One of three motors behind a robot's elbow needs its pinion, 1,200 a year. Datum: the motor's mounting face.

- Shaft: 19 mm across, 28 long, key 6 wide and 14 long centred at 16, M6 thread in the end.
- Driven wheel: 60 teeth, module 1.5, 20°, from 39 to 51 mm, centre distance 81 mm. The motor turns five times for four turns of the wheel.
- Two more wheels with the same teeth, each 93 mm across, turn on the driven wheel's axis, from 19 to 31 mm and from 60 to 72 mm. At work the pinion must not touch them.
- Motor and pinion go in together through an 80 mm hole, with all three wheels in place.

It peaks at 14 N m, runs at about 3,100 rpm in grease, and reverses constantly.

Five to four on a 60-tooth wheel gives 48 teeth, 75 mm over the tips, which passes the 80 mm hole.

A gear of that size along its whole length would mesh with the neighbouring wheel too, and drive it: its tips come within 43.5 mm of the wheels' axis, and that wheel reaches out to 46.5. So the toothed rim covers only 39 to 52 mm, 1 mm more than its own wheel, and a 32 mm hub carries it on the shaft. On its way in the rim must still pass the nearer wheel, which it overlaps by 3 mm: it slides through that wheel's gaps, as both have the same module and stand 81 mm apart. The driven wheel is turned a little until it lets the rim in as well.

The shaft ends at 28 mm, so an M6 screw through the rim's middle draws the pinion against it. The head is sunk 7 mm and stays inside the rim. A groove at the floor of the bore gives the slotting tool and the grinding wheel their run-out, with 3 mm of hub left round it.

It is turned from 16MnCr5, slotted, hobbed and case-hardened, and the bore is ground. At 14 N m the teeth carry only 390 N.

The model, in CadQuery:

```python
"""Bend pinion."""

import math
import cadquery as cq

LEAD_IN = 0.5
BACKLASH = 0.04  # off each tooth, in modules; a motor's pinion may then stand 0.14 (elbow) to 0.22 too near its wheel
KEY_RELIEF = 4  # width of the groove in which a blind keyway ends

# teeth
module, count = 1.5, 48
teeth_start, teeth_end = 39, 52
pressure_angle = 20
tip_diameter = module * (count + 2)

# hub and bore; z = 0 is the motor's flange
start = 6
hub = 32
shaft, shaft_end = 19, 28
clearance = 6.6
counterbore, sunk = 11, 7

# DIN 6885 key on the +x side of the shaft
key_width, key_height = 6, 6
key_floor = shaft / 2 - 3.5
key_roof = key_floor + key_height + 0.3
relief_diameter = math.ceil(math.hypot(2 * key_roof, key_width))


def polar(radius, angle):
    return (radius * math.cos(math.radians(angle)), radius * math.sin(math.radians(angle)))


def half_tooth(module, count, radius, backlash, pressure_angle=20):
    """Half the angle that an involute tooth takes up at a radius."""
    at_pitch = math.radians(pressure_angle)
    pressure = math.acos(min(1, module * count / 2 * math.cos(at_pitch) / radius))
    return (math.pi / 2 - backlash) / count + math.tan(at_pitch) - at_pitch - math.tan(pressure) + pressure


def tooth_gaps():
    """What a hob takes from the blank; a tooth points along +x."""
    tip, root = tip_diameter / 2 + 0.15 * module, module * (count / 2 - 1.25)
    flank = [
        polar(radius, -math.degrees(math.pi / count - half_tooth(module, count, radius, BACKLASH, pressure_angle)))
        for radius in (root, (root + tip) / 2, tip)
    ]
    opposite = [(u, -v) for u, v in reversed(flank)]
    gap = (
        cq.Workplane("XY", origin=(0, 0, teeth_start - 0.2))
        .moveTo(*flank[0])
        .threePointArc(flank[1], flank[2])
        .lineTo(*opposite[0])
        .threePointArc(opposite[1], opposite[2])
        .close()
        .extrude(teeth_end - teeth_start + 0.4)
        .val()
    )
    turns = [(k + 0.5) * 360 / count for k in range(count)]
    return cq.Compound.makeCompound([gap.rotate((0, 0, 0), (0, 0, 1), turn) for turn in turns])


# corners (radius, z) of the outside, then of the bore from the top down
profile = [
    (hub / 2 - LEAD_IN, start),
    (hub / 2, start + LEAD_IN),
    (hub / 2, teeth_start),
    (tip_diameter / 2, teeth_start),
    (tip_diameter / 2, teeth_end - LEAD_IN),
    (tip_diameter / 2 - LEAD_IN, teeth_end),
    (counterbore / 2 + LEAD_IN, teeth_end),
    (counterbore / 2, teeth_end - LEAD_IN),
    (counterbore / 2, teeth_end - sunk),
    (clearance / 2, teeth_end - sunk),
    (clearance / 2, shaft_end),
    (shaft / 2, shaft_end),
    (shaft / 2, start + LEAD_IN),
    (shaft / 2 + LEAD_IN, start),
]
blank = cq.Workplane("XZ").polyline(profile).close().revolve(360, (0, 0), (0, 1))

keyway = cq.Workplane("XY", origin=(0, 0, start)).box(
    key_roof, key_width, shaft_end - KEY_RELIEF / 2 - start, centered=(False, True, False)
)
relief = (
    cq.Workplane("XY", origin=(0, 0, shaft_end - KEY_RELIEF))
    .circle(relief_diameter / 2)
    .extrude(KEY_RELIEF)
)

gear = blank.cut(cq.Workplane(obj=tooth_gaps())).cut(keyway).cut(relief)

result = gear
```
